One piece must hold motor and rotor shaft in a toy quadcopter's pod, so that their gears mesh. Measure from the rotor axis; height zero is the seat.

The seat is five ribs, 0.9 mm thick, at 0, ±78 and ±132 degrees from outboard. They carry from 9.2 mm radius and rise round a circle of 9.85 mm radius. The pod's inner wall is at about 10.9 mm radius outboard; inboard the pod opens into the arm, where a lamp's collar, 9.1 mm across and 16.4 inboard, also ends at height zero. A deck presses down at 16.0, with a 6.8 mm slot for what passes through and a 10 mm opening for the motor.

Two flanged bushes (2 × 4 × 3, flange 5 × 0.6) guide the shaft. The propeller's hub starts at 24.2, the wheel's hub ends at -0.8. The wheel, 17.2 across, lies between -4.8 and -0.8, behind side windows in the pod that hair must not get through.

The motor, 7 × 20 mm, stands 9.75 inboard, front face down at 1.0, with a 3.4 mm pinion below; its leads come down from its top. Lift is 0.43 N. 800,000 a year.

Module 0.3 teeth forgive little error in the centres, so motor and shaft sit in one PA6 moulding made by one mould.

A 1 mm plate of 9.9 mm radius presses between the ribs, 0.1 mm tight. From it rises a tube to 23.0 mm, with a bush pressed 0.09 mm tight into each end. Their middles are 21 mm apart, which steadies the propeller above. Three fins end at 16.0 mm, where the deck holds the piece down.

The motor's socket is a sleeve 11 mm long with a 7.15 mm bore. Six ribs inside stand 6.9 mm apart and crush on the can, so they take up its tolerance. A split on the inboard side lets the leads down, and a web joins socket and tube.

A thin skirt hangs round the wheel behind the windows, 0.5 mm clear of the teeth, to keep hair out. The windows reach 5.5 mm inboard of the rotor axis. A skirt that ended at 120 degrees from outboard would reach only 4.8 mm, and on each side a slit 0.7 mm wide would lie open to the teeth. So the skirt runs to 128 degrees and reaches 5.9 mm, which still clears the ribs at 132 by 0.3 mm.

Nylon swells in damp air: at 0.7% the tube grows 0.16 mm, so the shaft needs end play.

The part in FreeCAD (millimetres):

```python
"""Carrier. The rotor axis is z and inboard is -x; heights count from the craft's feet, so the seat is at z = 20.6."""

import math
import FreeCAD as App
import Part
from FreeCAD import Vector

ARM = 113  # centre to rotor axis
POD_R = 12
SEAM = 27  # height of the joint between the shells
WALL = 0.9
RIB_DRAFT = 0.6
CROWN = [(0, 22), (20, 21.2), (40, 19.2), (60, 16.4), (80, 13.2), (94, 11.1), (103, 10.5), (ARM, 10.5)]  # from the centre, height over the seam
DECK = SEAM + CROWN[-1][1]  # top of a pod
MODULE, PINION_TEETH, WHEEL_TEETH = 0.3, 9, 56
CENTRES = MODULE * (PINION_TEETH + WHEEL_TEETH) / 2
MOTOR_D = 7
MOTOR_Z = 21.6  # front face, which looks down
PLATE_Z, PLATE_T, PLATE_R, PLATE_HOLE_D = 20.6, 1.0, 9.9, 4.6
TUBE_D, TUBE_TOP, TUBE_BORE = 6.4, 43.6, 3.4
SOCKET_D, SOCKET_BORE, SOCKET_TOP, PINION_PASS = 8.8, 7.15, 32.6, 4.2  # a split sleeve over half the can's length
SPLIT_Z, SPLIT_W = 27, 3.8  # the motor's leads come down through the split
GRIP_D, GRIP_RIBS, GRIP_RIB_D = 6.9, 6, 0.9  # crush ribs in the socket
WEB_TOP, FIN_R = 40, 4.8
SKIRT_Z, SKIRT_T, SKIRT_ARC = 15.8, 0.7, (32, 128)  # the arc passes the ends of the pod's windows and stops short of the rib at 132
SEAT_ANGLES, SEAT_R, RIB_T = (0, 78, -78, 132, -132), 9.2, 0.9  # ribs of the pod that carry the plate
BUSH_D = 4
BUSH_L = 3
BUSH_FLANGE_T = 0.6
BUSH_PRESS = 0.09
ORIGIN, X, Y, Z = Vector(0, 0, 0), Vector(1, 0, 0), Vector(0, 1, 0), Vector(0, 0, 1)


def slope(degrees):
    return math.tan(math.radians(degrees))


def polar(r, degrees, z=0):
    a = math.radians(degrees)
    return Vector(r * math.cos(a), r * math.sin(a), z)


def post(d, z0, z1, draft=RIB_DRAFT, x=0, y=0):
    """A round pin or hole that is d across at z0 and widens by its draft toward z1."""
    base, way, h = Vector(x, y, z0), Vector(0, 0, 1 if z1 > z0 else -1), abs(z1 - z0)
    return Part.makeCone(d / 2, d / 2 + h * slope(draft), h, base, way) if draft else Part.makeCylinder(d / 2, h, base, way)


def rib(x0, x1, y0, y1, z0, z1, draft=RIB_DRAFT):
    """A rib or pocket that has these sides at z0 and widens by its draft toward z1."""
    (x0, x1), (y0, y1) = sorted((x0, x1)), sorted((y0, y1))
    (za, a), (zb, b) = sorted(((z0, 0), (z1, abs(z1 - z0) * slope(draft))))
    # a wedge tapers along its y, so it is drawn lying down and then stood up
    wedge = Part.makeWedge(x0 - a, za, -y1 - a, -y1 - b, x0 - b, x1 + a, zb, -y0 + a, -y0 + b, x1 + b)
    return wedge.rotated(ORIGIN, X, 90)


top = PLATE_Z + PLATE_T

# rings the wheel behind the pod's windows
skirt = Part.makeCone(PLATE_R - 0.06, PLATE_R, PLATE_Z - SKIRT_Z, Vector(0, 0, SKIRT_Z))
skirt = skirt.cut(Part.makeCone(PLATE_R - SKIRT_T - 0.04, PLATE_R - SKIRT_T - 0.1, PLATE_Z - SKIRT_Z, Vector(0, 0, SKIRT_Z)))
middle = sum(SKIRT_ARC) / 2
half = math.radians(SKIRT_ARC[1] - SKIRT_ARC[0]) / 2
ends = []
for z, inset in ((PLATE_Z, 0.1), (SKIRT_Z - 1, 0.1 + (PLATE_Z - SKIRT_Z + 1) * slope(1))):
    apex = polar(inset / math.sin(half), middle, z)
    points = [apex] + [apex + polar(2 * PLATE_R, a) for a in (SKIRT_ARC[0], middle, SKIRT_ARC[1])]
    ends.append(Part.makePolygon(points + [apex]))
skirt = skirt.common(Part.makeLoft(ends, True, True))
skirt = skirt.cut(rib(SEAT_R - 1, POD_R, -RIB_T / 2 - 0.1, RIB_T / 2 + 0.1, PLATE_Z, SKIRT_Z - 1, 2).rotated(ORIGIN, Z, SEAT_ANGLES[1]))
skirt = skirt.fuse(skirt.mirror(ORIGIN, Y))

plate = Part.makeCylinder(PLATE_R, PLATE_T, Vector(0, 0, PLATE_Z))
plate = plate.fuse(Part.makeCylinder(SOCKET_D / 2 + 0.15, PLATE_T, Vector(-CENTRES, 0, PLATE_Z)))
for i in range(4):
    plate = plate.cut(Part.makeCylinder(PLATE_HOLE_D / 2, PLATE_T, polar((PLATE_R + TUBE_D / 2) / 2 - 0.3, 45 + 90 * i, PLATE_Z)))

tube = post(TUBE_D, TUBE_TOP, top)
tube = tube.makeChamfer(0.4, [e for e in tube.Edges if e.CenterOfMass.z > TUBE_TOP - 0.01])

parts = [skirt, tube, post(SOCKET_D, SOCKET_TOP, top, x=-CENTRES)]
parts.append(rib(-CENTRES + MOTOR_D / 2 + 0.4, -TUBE_D / 2 + 0.5, -RIB_T / 2, RIB_T / 2, WEB_TOP, top))
for a in (-90, 0, 90):  # the upper shell's deck holds the carrier down on these
    parts.append(rib(TUBE_D / 2 - 0.5, FIN_R, -RIB_T / 2, RIB_T / 2, DECK - WALL, top).rotated(ORIGIN, Z, a))
carrier = plate.multiFuse(parts).removeSplitter()

carrier = carrier.cut(post(SOCKET_BORE, MOTOR_Z, SOCKET_TOP, x=-CENTRES))
grips = []
for i in range(GRIP_RIBS):  # they grip the 7 mm can of a coreless motor
    place = Vector(-CENTRES, 0, MOTOR_Z) + polar((GRIP_D + GRIP_RIB_D) / 2, 360 / GRIP_RIBS * i)
    grips.append(Part.makeCylinder(GRIP_RIB_D / 2, SOCKET_TOP - MOTOR_Z, place))
carrier = carrier.multiFuse(grips).removeSplitter()

carrier = carrier.cut(post(GRIP_D - 0.1, SOCKET_TOP - 0.8, SOCKET_TOP, 25, -CENTRES))
carrier = carrier.cut(rib(-CENTRES - SOCKET_D, -CENTRES - 1, -SPLIT_W / 2, SPLIT_W / 2, SPLIT_Z, SOCKET_TOP, 2))
carrier = carrier.cut(post(PINION_PASS, PLATE_Z, top, 0, -CENTRES))
carrier = carrier.cut(post(TUBE_BORE, TUBE_TOP, PLATE_Z))
for mouth, way in ((PLATE_Z, 1), (TUBE_TOP, -1)):
    carrier = carrier.cut(post(BUSH_D - BUSH_PRESS, mouth, mouth + way * (BUSH_L - BUSH_FLANGE_T + 0.2), 0))
    carrier = carrier.cut(post(BUSH_D - BUSH_PRESS, mouth + way * 0.3, mouth, 30))

result = carrier.removeSplitter()
Part.show(result)
```
